The sheet hood of a robot's L-shaped electronics box has a top and two end walls, and lacks the walls along the inside of the L. Take as datum the point on the line of the hood's outer lower left edge that lies straight below the wheel axis, by 38 mm. The missing walls' outer faces lie at y = 57 mm, from the left end wall to x = 335, and from there forward at x = 335 to y = 265. The end wall's inner face is at x = 3, and the top's underside is 172 mm up, with a 3 mm radius where the two meet. A charging jack with an 8 mm barrel goes through the long wall at x = 280, 148 mm up. The walls join the hood for good and are painted with it. They carry only cable clips and the jack. 25 a year.

Two separate plates would need a joint down the inner corner, in full view. One blank with a single fold avoids it and keeps the two walls square to each other before they go into the hood.

I use 3 mm 3003-H14, which folds and welds easily and takes paint. The fold's inner radius is 3 mm. The wall stands 172 mm high, so it reaches the underside of the top, where it is stitched from inside. Its upper left corner is rounded to 3 mm to lie in the hood's own bend.

The jack's hole is 8.2 mm. The blank's outer edges are broken by 0.3 mm, because hands meet the lower and front ones, and paint holds badly on a sharp edge.

The part in build123d (millimetres):

```python
"""Hood wall."""

from dataclasses import dataclass
from build123d import *

FACES = {"+X": (1, 0, 0), "-X": (-1, 0, 0), "+Y": (0, 1, 0), "-Y": (0, -1, 0), "+Z": (0, 0, 1), "-Z": (0, 0, -1)}
COARSE = {3: 0.5, 4: 0.7, 5: 0.8, 6: 1, 8: 1.25, 10: 1.5}
CLEARANCE = {3: 3.4, 4: 4.5, 5: 5.5, 6: 6.6, 8: 9}  # ISO 273 medium
COUNTERBORE = {3: 6.5, 4: 8, 5: 10, 6: 11, 8: 15}
COUNTERSINK = 2.24  # head of ISO 10642, in diameters
LEAD_IN = 0.5
BREAK = 0.3  # of cut edges that a hand meets
REAMER_STOCK, REAMER_ROOM = 0.2, 1


@dataclass
class Holes:
    """Like holes that enter a piece from one side; 'at' holds the middles of their mouths."""
    kind: str  # drilled, clear, counterbored, countersunk, tapped, reamed or bored
    size: float  # the hole's diameter, or the screw's
    face: str
    at: list
    depth: float
    blind: bool = False
    sink: float = 0  # depth of the counterbore
    fine: float = 0  # pitch, where it is not the coarse one

    @property
    def pitch(self):
        return self.fine or COARSE[self.size]

    @property
    def drill(self):
        """Diameter and depth of the drilled hole."""
        if self.kind == "tapped":
            return round(self.size - self.pitch + 0.01, 1), self.depth + 3 * self.pitch * self.blind
        if self.kind == "reamed":
            return self.size - REAMER_STOCK, self.depth + REAMER_ROOM * self.blind
        return (self.size if self.kind in ("drilled", "bored") else CLEARANCE[self.size]), self.depth

    @property
    def wall(self):
        """Radius and height along the wall, from the mouth down."""
        r, (core, bottom) = self.size / 2, self.drill
        core /= 2
        if self.kind == "counterbored":
            wide = COUNTERBORE[self.size] / 2
            mouth = [(wide, 0), (wide, -self.sink), (core, -self.sink)]
        elif self.kind == "countersunk":
            mouth = [(r * COUNTERSINK, 0), (core, core - r * COUNTERSINK)]
        elif self.kind in ("reamed", "bored"):
            lead = LEAD_IN if self.size > 8 else 0.3
            mouth = [(r + lead, 0), (r, -lead)]
        else:
            mouth = [(r if self.kind == "tapped" else core, 0)]
        if self.kind not in ("tapped", "reamed"):
            return mouth + [(core, -bottom)]
        return mouth + [(r, -self.depth)] + [(core, -self.depth), (core, -bottom)] * self.blind


BOX_L = 468
BOX_H = 175
SKIN = 3
BOX_FRONT = 57
LEG_FRONT = 265
LEG_X = BOX_L - 133
WALL_JACK_HOLE = Holes("drilled", 8.2, "+Y", [(280, BOX_FRONT, 148)], SKIN)


def on(face, at=(0, 0, 0)):
    """The place at a point, with z along a face's normal."""
    return Plane(at, x_dir=(0, 1, 0) if face[1] == "X" else (1, 0, 0), z_dir=FACES[face]).location


def outline(corners, plane=Plane.XY):
    """A sketch through corners (x, y[, radius])."""
    points = [c[:2] for c in corners]
    if sum(a[0] * b[1] - a[1] * b[0] for a, b in zip(points, points[1:] + points[:1])) < 0:
        points.reverse()
    with BuildSketch(plane) as sketch:
        Polygon(*points, align=None)
        for x, y, *radius in corners:
            if radius and radius[0]:
                fillet(sketch.vertices().sort_by_distance((x, y, 0))[0], radius[0])
    return sketch.sketch


def spin(corners, mode=Mode.ADD):
    """Revolves corners (radius, z[, corner radius]) about z."""
    return revolve(outline(corners, Plane.XZ), Axis.Z, mode=mode)


def drill(*tables):
    for holes in tables:
        cutter = spin([(0, 0), *holes.wall, (0, holes.wall[-1][1])], Mode.PRIVATE)
        with Locations(*[on(holes.face, at) for at in holes.at]):
            add(cutter, mode=Mode.SUBTRACT)


def bent(corners, thickness, plane):
    """The section of a sheet whose one face runs through the corners; the other lies to its left. Bends have an inner radius of one thickness."""
    ways = [(Vector(b) - Vector(a)).normalized() for a, b in zip(corners, corners[1:])]
    face, back = [], []
    for corner, a, b in zip(corners, [ways[0], *ways], [*ways, ways[-1]]):
        bend = round(a.cross(b).Z)
        across = Vector(-a.Y, a.X) + Vector(-b.Y, b.X) * abs(bend)
        face.append((*corner, thickness * {0: 0, 1: 2, -1: 1}[bend]))
        back.append((corner[0] + across.X * thickness, corner[1] + across.Y * thickness, thickness * {0: 0, 1: 1, -1: 2}[bend]))
    return outline(face + back[::-1], plane)


def break_edges(sheet, thickness):
    """Breaks a sheet's cut edges on both sides: those between its narrow faces and its broad ones."""
    narrow = sheet.faces().filter_by(lambda face: 2 * face.area < thickness * face.outer_wire().length)
    broad = sheet.faces() - narrow
    chamfer(narrow.edges() & broad.edges(), BREAK)


height = BOX_H - SKIN
with BuildPart() as wall:
    extrude(bent([(LEG_X, LEG_FRONT), (LEG_X, BOX_FRONT), (SKIN, BOX_FRONT)], SKIN, Plane.XY), height)
    fillet(wall.edges().filter_by(Axis.Y).group_by(Axis.X)[0].sort_by(Axis.Z)[-1], SKIN)
    break_edges(wall, SKIN)
    drill(WALL_JACK_HOLE)

result = wall.part
```
